- In a burette driven by two handwheels, this gear slows the hand's motion before it reaches the piston's rack, so that single drops can be dosed.
- Drive side: a stainless pinion with 17 teeth, module 0.6, 20 degrees, 6.6 mm wide. Its axis is 16.2 mm below this gear's.
- Output side: a 5.97 mm shaft with a flat 2.24 mm from its axis. It is pushed in from the side once the gear stands between the frame's walls.
- Room, from the gear's axis: frame plate 12.1 mm in front, battery cover 12.8 mm above. The side walls are 7.1 mm apart at their closest.
- Torque: 1 N m at the pinion if someone forces a blocked outlet.
- Slight tooth play is harmless, because volume is measured at the piston rod.
- Surroundings: vapour from dilute acids, bases and alcohols.
- Yearly need: 10,000.

At 16.2 mm centres with a 17-tooth pinion of module 0.6, the wheel gets 37 teeth. The hand then turns 37/17 = 2.18 times for each turn of the output shaft. The outside diameter is 23.4 mm, which leaves 0.4 mm to the frame plate in front.

The face is 6.6 mm, the same as the pinion's, with 0.25 mm left at each side where the walls are closest. A forced 1 N m puts 1,000/5.1 = 196 N on the teeth. One tooth alone would see about 196/(6.6 × 0.6 × 0.38) = 130 MPa.

The gear is made of free-cutting phosphor bronze C544, which carries that, cuts cleanly and runs well against the stainless pinion without seizing. Brass C360 would do so too, but it does not suit the vapour: moist ammonia can crack drawn brass, and acids leach its zinc. C544 is far less prone to both. The gear stays a plain solid disc.

The 6 mm bore has a flat 2.25 mm from the axis, so the gear slips onto its shaft inside the frame and turns with it. The teeth are thinned by 0.05 mm for free running.

It is turned, broached for the flat, then hobbed.

CAD program (build123d, mm):

```python
"""Gear wheel, phosphor bronze C544."""

from math import acos, cos, degrees, pi, radians, tan
from build123d import *

CUT = Mode.SUBTRACT
SHAFT_D = 5
LAY_D = 6
FLATS = {SHAFT_D: 2, LAY_D: 2.25}  # from the axis
MODULE = 0.6
WHEEL_Z = 37
BACKLASH = 0.05
GEAR_W = 6.6


def outline(points, plane=Plane.XY):
    """A face through (u, v) points; a third number rounds that corner."""
    face = Face(Wire.make_polygon([p[:2] for p in points]))
    for u, v, r in (p for p in points if len(p) > 2):
        face = face.fillet_2d(r, [face.vertices().sort_by_distance((u, v))[0]])
    return plane * face


def d_section(d, flat):
    """A round with a flat on its +x side."""
    return Face(Wire.make_circle(d / 2)) & outline([(-d, -d), (flat, -d), (flat, d), (-d, d)])


module = MODULE
teeth = WHEEL_Z
width = GEAR_W
bore = LAY_D

pitch = module * teeth / 2
base, root, tip = pitch * cos(radians(20)), pitch - 1.25 * module, pitch + module
inv = lambda r: tan(acos(base / r)) - acos(base / r)
half = lambda r: degrees((pi * module / 2 - BACKLASH) / 2 / pitch + inv(pitch) - inv(max(r, base)))
spot = lambda r, s, k: Vector(r, 0).rotate(Axis.Z, 360 * k / teeth + s * half(r))
with BuildPart() as part:
    with BuildSketch():
        with BuildLine():
            for k in range(teeth):
                for s in (-1, 1):
                    ThreePointArc(*(spot(r, s, k) for r in (max(base, root), pitch, tip)))
                    if base > root:
                        Line(spot(root, s, k), spot(base, s, k))
                Line(spot(tip, -1, k), spot(tip, 1, k))
                Line(spot(root, 1, k), spot(root, -1, k + 1))
        make_face()
        add(d_section(bore, FLATS[bore]), mode=CUT)
    extrude(amount=width)

result = part.part
```
